- The stiff sole of a walking robot's foot, between a force sensor and a glued rubber sole.
- Datum: sensor axis; x toward the toe.
- Sensor on top: 60 across, M5 threads on a 48 circle at 0°, 90°, 180° and 270°. Screws come from below and mustn't stand out.
- A shoe closes over the plate. Outside it is an oval from x −86 to 204, 104 wide at x 110, with 2.5 mm walls. It is held by screws of 2.9 mm from below at x 72 and 174, y 0. Their heads, 2.4 high, lie in 13 mm holes in the rubber sole.
- Worst load: 1,030 N on the tip of the toe.
- Dry factory floors; 200 a year.

This is a cantilever from the sensor's edge to the toe. The plate is 268 long and up to 88 wide, which fits inside the shoe. With the whole load at its tip, bending at the sensor's edge is 1,030 × 0.164 = 169 N m. On a section 82 wide and 10 thick that makes 124 MPa, which 7075-T6 takes with a wide margin.

A window of 68 × 36 lightens the forefoot, where the moment is smaller. The stress beside it is about 105 MPa, so the plate is used evenly.

Since the part is flat and of one thickness, water jet cutting gives the outline and window without tooling. A laser's heat would leave fine cracks in the edges of 7075, and they could grow in a plate that is bent at every step. The holes are then drilled in a jig. Four countersinks from below take the sensor's screws flush, so the rubber lies flat, and two 3.4 mm holes pass the shoe's screws.

The model, in FreeCAD:

```python
"""Foot plate."""

import math
import FreeCAD as App
import Part
from FreeCAD import Vector

Z = Vector(0, 0, 1)
SQUARE = (0, 90, 180, 270)
CLEARANCE = {2: 2.4, 2.5: 2.9, 3: 3.4, 4: 4.5, 5: 5.5, 6: 6.6}
FOOT_PLATE_T = 10
FOOT_BOLTS = 48
SHOE_FIXINGS = (72, 174)


def oblong(u0, u1, v0, v1, radius):
    return belt(
        (u0 + radius, v0 + radius, radius),
        (u1 - radius, v0 + radius, radius),
        (u1 - radius, v1 - radius, radius),
        (u0 + radius, v1 - radius, radius),
    )


def belt(*circles):
    """The outline of a belt laid anticlockwise round circles (u, v, radius); it passes inside those of negative radius."""
    runs = []
    following_circles = circles[1:] + circles[:1]
    for (u0, v0, r0), (u1, v1, r1) in zip(circles, following_circles):
        heading = math.atan2(v1 - v0, u1 - u0) + math.asin((r0 - r1) / math.hypot(u1 - u0, v1 - v0))
        out = Vector(math.sin(heading), -math.cos(heading), 0)
        runs.append((Vector(u0, v0, 0) + out * r0, Vector(u1, v1, 0) + out * r1))
    edges = []
    for (start, end), (following, _), (u, v, radius) in zip(runs, runs[1:] + runs[:1], following_circles):
        centre = Vector(u, v, 0)
        middle = centre + ((end - centre) + (following - centre)).normalize() * abs(radius)
        edges.append(Part.LineSegment(start, end).toShape())
        edges.append(Part.Arc(end, middle, following).toShape())
    return Part.Face(Part.Wire(edges))


def upright(sketch, z0, z1):
    """Extrudes a sketch in x and y from z0 to z1."""
    return sketch.translated(Vector(0, 0, z0)).extrude(Vector(0, 0, z1 - z0))


def half_section(*corners):
    """The half section of a round part, through (diameter, z)."""
    points = [Vector(d / 2, 0, z) for d, z in corners]
    return Part.Face(Part.makePolygon(points + points[:1]))


def sink(spots, *corners):
    """Makes the cutter for a hole of that half section at each spot."""
    hole = half_section(*corners).revolve(Vector(0, 0, 0), Z, 360)
    return [hole.translated(spot) for spot in spots]


def drill(spots, d, depth):
    return [Part.makeCylinder(d / 2, depth, spot, Z) for spot in spots]


def polar(radius, angle):
    return radius * math.cos(math.radians(angle)), radius * math.sin(math.radians(angle))


def bolt_circle(d, angles, z=0):
    return [Vector(*polar(d / 2, angle), z) for angle in angles]


plate = upright(belt((-44, 0, 30), (40, 0, 42), (130, 0, 44), (166, 0, 28), (130, 0, 44), (40, 0, 42)), 0, FOOT_PLATE_T)
cutters = [upright(oblong(92, 160, -18, 18, 16), 0, FOOT_PLATE_T)]
cutters += sink(bolt_circle(FOOT_BOLTS, SQUARE), (0, 0), (11.2, 0), (CLEARANCE[5], 2.85), (CLEARANCE[5], FOOT_PLATE_T), (0, FOOT_PLATE_T))
cutters += drill([Vector(x, 0, 0) for x in SHOE_FIXINGS], CLEARANCE[3], FOOT_PLATE_T)
for cutter in cutters:
    plate = plate.cut(cutter)

result = plate
Part.show(result)
```
